- Job: join both ends of an open timing belt to a carriage, and trip its home switch.
- Datum: the drive's mounting face is z 0, the pulleys' centre plane x 0, the clamp's middle y 0.
- Belt: HTD 3M, 15 wide, z 5 to 20. Its band lies at x 11.08 to 12.28, teeth inward; the ends stop 2.5 either side of y 0.
- A flat plate, z 3 to 22, presses on the belt's back; its two M3 screws pass at y 0, z 9.5 and 17.
- Carriage face at z 22.8, with M3 screws at x 2, y ±8.
- Optical switch with a 5 mm slot, open above z 3.5. At the end of travel its light is at x 0, y -26. Its body is 13.4 wide, and its base reaches y -14.5, with two screw heads at x ±3.5, y -18 that stand up to z 5.2. Its arms, up to z 10, begin at y -23; the carriage can overrun toward them by 3.7 while its buffer gives.
- Belt pull up to 140 N. The plate's screws must take full tightening without crushing the belt.
- 900 a year.

The belt should be held by its teeth, not by friction. Five grooves for each end, 2 mm wide and 1.3 deep at 3 mm pitch, take teeth 1.2 high, which share 140 N over 5 x 15 x 1.2 = 90 mm², or 1.6 MPa.

Two lugs stand 1.1 mm off the grooved face, one beyond each edge of the belt. The 1.2 mm band is squeezed by 0.1 mm, then the plate seats on metal and its screws can be tightened fully. The lower lug needs a lip below the body; starting at x 7.5, it passes the switch with 0.8 mm to spare.

A 1.5 mm fin reaches to y -28.5, past the light, with 1.75 mm on each side in the slot. Making it in one piece with the clamp saves a flag and its adjustment.

It is milled from 6061: lugs, outline and grooves in one set-up, then the back and lip. The carriage's threads are 10 mm deep.

The part in FreeCAD (millimetres):

```python
"""Belt clamp. The belt's ends are laid into its grooves and squeezed by the clamp plate before the carriage goes on; five teeth bear 185 N. Its fin breaks the home switch's light. Here z 0 is the body's underside, 6 above the drive's mounting face."""

import FreeCAD as App
import Part
from FreeCAD import Vector

RIGHT = Vector(1, 0, 0)
UP = Vector(0, 0, 1)
SIDES = (-1, 1)
PITCH = {2: 0.4, 3: 0.5, 4: 0.7, 5: 0.8, 6: 1, 8: 1.25}
CORE = {3: 2.5, 4: 3.3, 5: 4.2, 6: 5, 8: 6.8}
DRILL_POINT = 0.3  # height of a drill's point over its diameter
PULLEY_R = 11.08
BELT_PITCH = 3
BELT_T, BELT_W, PULLEY_W, PULLEY_Z = 1.2, 15, 19, 3
BELT_Z = PULLEY_Z + (PULLEY_W - BELT_W) / 2
CEILING = 22.8
CLAMP_Y = 47
CLAMP_L = 36
CLAMP_TEETH = 5
CLAMP_Z = 6
CLAMP_SCREWS, FIN_T, FIN_Y = [(2, s * 8) for s in SIDES], 1.5, 18.5
CLAMP_PLATE_Z = (3, 22)
CLAMP_PLATE_SCREWS_Z = (9.5, 17)


def tapped(points, way, m, thread):
    """A blind thread is drilled three pitches deeper."""
    depth = thread + 3 * PITCH[m]
    down = way * -1
    holes = []
    for p in points:
        hole = Part.makeCylinder(m / 2, thread, p, down)
        drill = Part.makeCylinder(CORE[m] / 2, depth, p, down)
        point = Part.makeCone(CORE[m] / 2, 0, DRILL_POINT * CORE[m], p + down * depth, down)
        holes.append(hole.multiFuse([drill, point]))
    return holes


def block(x, y, z):
    """A box between two values on each axis."""
    return Part.makeBox(abs(x[1] - x[0]), abs(y[1] - y[0]), abs(z[1] - z[0]), Vector(min(x), min(y), min(z)))


def span(size, middle=0):
    return (middle - size / 2, middle + size / 2)


CLAMP_GROOVE = (2, 1.3)  # for the teeth of an HTD 3M belt
CLAMP_GROOVES_Y = [s * (CLAMP_L / 2 - CLAMP_GROOVE[0] - BELT_PITCH * k) for s in SIDES for k in range(CLAMP_TEETH)]
CLAMP_LUG_W, CLAMP_LUG_GAP, BELT_SQUEEZE = 6, 15.6, 0.1  # the plate squeezes the belt's back so far, then seats on a lug at each edge of the belt
CLAMP_LIP_X = 7.5  # the lip that carries the lower lug passes beside the home switch

bottom, top, seat = CLAMP_PLATE_Z[0] - CLAMP_Z, CEILING - CLAMP_Z, PULLEY_R + BELT_T - BELT_SQUEEZE

clamp = block((-6, PULLEY_R), span(CLAMP_L), (0, top))
fin = block(span(FIN_T), (FIN_Y - CLAMP_Y, 0), (0, top))
lip = block((CLAMP_LIP_X, PULLEY_R), span(CLAMP_L), (bottom, 0))
lugs = [
    block((PULLEY_R, seat), span(CLAMP_LUG_W), z)
    for z in zip((bottom, top), span(CLAMP_LUG_GAP, BELT_Z + BELT_W / 2 - CLAMP_Z))
]
clamp = clamp.multiFuse([fin, lip] + lugs).removeSplitter()

grooves = [
    block((PULLEY_R - CLAMP_GROOVE[1], PULLEY_R), span(CLAMP_GROOVE[0], y), (bottom, top))
    for y in CLAMP_GROOVES_Y
]
holes = tapped([Vector(x, y, top) for x, y in CLAMP_SCREWS], UP, 3, 10)
holes += tapped([Vector(PULLEY_R, 0, z - CLAMP_Z) for z in CLAMP_PLATE_SCREWS_Z], RIGHT, 3, 9.5)
for tool in grooves + holes:
    clamp = clamp.cut(tool)

result = clamp.removeSplitter()
Part.show(result)
```
